- Joins a conveyor's tail roller to its bearing, one at each end of the roller.
- Roller: steel tube of 93.6 mm bore and 3.7 mm wall. Depths count from the tube's end face, inward.
- Bearing: sealed ball bearing 6206, 30 × 62 × 16 mm, with its outer face level with the tube's end. It is put in from outside and must not move further inward.
- Axle: stands still. Inward of the bearing it is 34.925 mm thick and must not be touched.
- Load: about 1.4 kN across the axis, always from the same side. The belt has to pull 2,140 N; with friction of 0.3 its slack run needs 2,140 / (e^0.3π − 1) = 1,370 N, and two such runs are shared by two ends.
- Speed: up to 92 rpm.
- Wood dust; one shift a day.
- Needed: 300 a year.

This is a thick ring that fills the space between a 62 mm bearing and a 93.6 mm tube.

- **Making:** turned from S235 bar, which welds well to the tube. Welding pulls the bearing seat out of true, so it gets its last cut afterwards and the roller runs true to its bearing.
- **Seat:** 61.98 mm, slightly tight. The roller turns while the belt always pulls from the same side, so a loose outer ring would creep round and wear its seat. The pressure is low: 1,400 / (62 × 16) = 1.4 MPa.
- **Depth:** the seat is 16 mm deep, which brings the bearing level with the tube's end. A 5 mm wall behind it makes the hub 21 mm long.
- **Shoulder:** that wall has a 54 mm hole. It leaves a step of 4 mm for the bearing's outer ring and clears the axle by 9.5 mm all round.
- **Mouth:** a 0.5 mm chamfer leads the bearing in.

The part in CadQuery (millimetres):

```python
"""Tail hub."""

import cadquery as cq

TAIL_BORE = 93.6

# Profile of (radius, length along the axis)
result = (
    cq.Workplane("XZ")
    .polyline([(31.5, 0), (TAIL_BORE / 2, 0), (TAIL_BORE / 2, 21), (27, 21), (27, 16), (30.99, 16), (30.99, 0.5)])  # N7 seat of a 6206
    .close()
    .revolve(360, (0, 0, 0), (0, 1, 0))
)
```
